An electrician takes this panel off a wall-hung inverter to reach the cable terminals; the electronics bay above has its own cover and stays shut. We need 50,000 a year.

Places are (x from the middle, depth below the seam between the two covers), in mm.

- The case is 400 wide and ends at 248.5, with corners of R18. The upper cover starts 0.6 above the seam.
- Foam 5 mm thick must be squeezed to 3.5 mm on the case's front flange, and on a bar under the seam.
- M4 threads, in stop collars 8.5 across and 3.5 high with mouths countersunk to 5.4 at 90°, are at (±60, 10), (±189, 10), (±189, 123.5), (±186, 234) and (±60, 237).
- Cable glands in the case's floor begin 20.9 mm behind the flange's face, and must stay free.
- It hangs outdoors at IP65, and water jets from below or the sides must not hit the foam's edge.
- It may open only with a tool.
- The metal must be earthed: a lead from the case goes to an M4 stud, a part of its own, welded to the panel's inside at (90, 185.5).

The panel has to press foam along its whole edge from only ten points, up to 129 mm apart. I use 2 mm 5052 sheet: bending stiffness grows with the cube of thickness, so it bows (2/1.5)³ = 2.4 times less than 1.5 mm sheet would. It is blanked, pressed and powder coated, since the volume pays for dies. The earth stud is welded on before coating, and its thread and seat are masked so that the lug meets bare metal.

A rim on three sides shields the foam. It is 17 mm deep overall and reaches 11.5 mm behind the flange's face, which still leaves 9.4 mm to the nearest gland. It clears the case by 2 mm at each side. The seam edge stays flat, as a rim there would hit the sealing bar.

The ten holes are countersunk to 9 mm at 90°, so M4 heads lie flush. Their cones are 2.48 mm deep, and the last 0.48 mm dips into the collars' countersunk mouths. Below the cone the hole is 6.5 mm, smaller than the 8.5 mm collar, so the sheet comes to rest on the collar and cannot crush the foam further.

The part in build123d (millimetres):

```python
"""Wiring cover. Its outer face is z = 0, y points up, and the seam lies at y = -66.5. The heights in the constants count from 295.5 below the seam."""

from build123d import *

COVER_W, COVER_H, COVER_R, COVER_RIM, COVER_T = 408, 638, 20, 17, 2
COVER_BEND = 1.5
MID_Z, SEAM_Z, SEAM_GAP = 362, 295.5, 1.2
SCREW_X = 189
SCREW_BOTTOM = 58.5
SEAM_TO_SCREW = 10
SEAM_SCREW_X = (-SCREW_X, -60, 60, SCREW_X)
LOWER_SCREWS = [(x, SEAM_Z - SEAM_TO_SCREW) for x in SEAM_SCREW_X] + [(s * x, z) for x, z in ((SCREW_X, 172), (186, 61.5), (60, SCREW_BOTTOM)) for s in (-1, 1)]
COVER_HOLE, COVER_SINK = 6.5, 9


def about(points, centre=(0, MID_Z)):
    return [(p[0] - centre[0], p[1] - centre[1]) for p in points]


way = -1
screws = LOWER_SCREWS

with BuildPart() as pan:
    with BuildSketch():
        RectangleRounded(COVER_W, COVER_H, COVER_R)
    extrude(amount=-COVER_RIM)
    fillet(pan.edges().group_by(Axis.Z)[-1], COVER_BEND + COVER_T)
    offset(amount=-COVER_T, openings=pan.faces().sort_by(Axis.Z)[0])
    split(bisect_by=Plane((0, SEAM_Z - MID_Z + way * SEAM_GAP / 2, 0), z_dir=(0, way, 0)))
    with Locations(about(screws)):
        CounterSinkHole(COVER_HOLE / 2, COVER_SINK / 2, COVER_T, 90)

result = pan.part
```
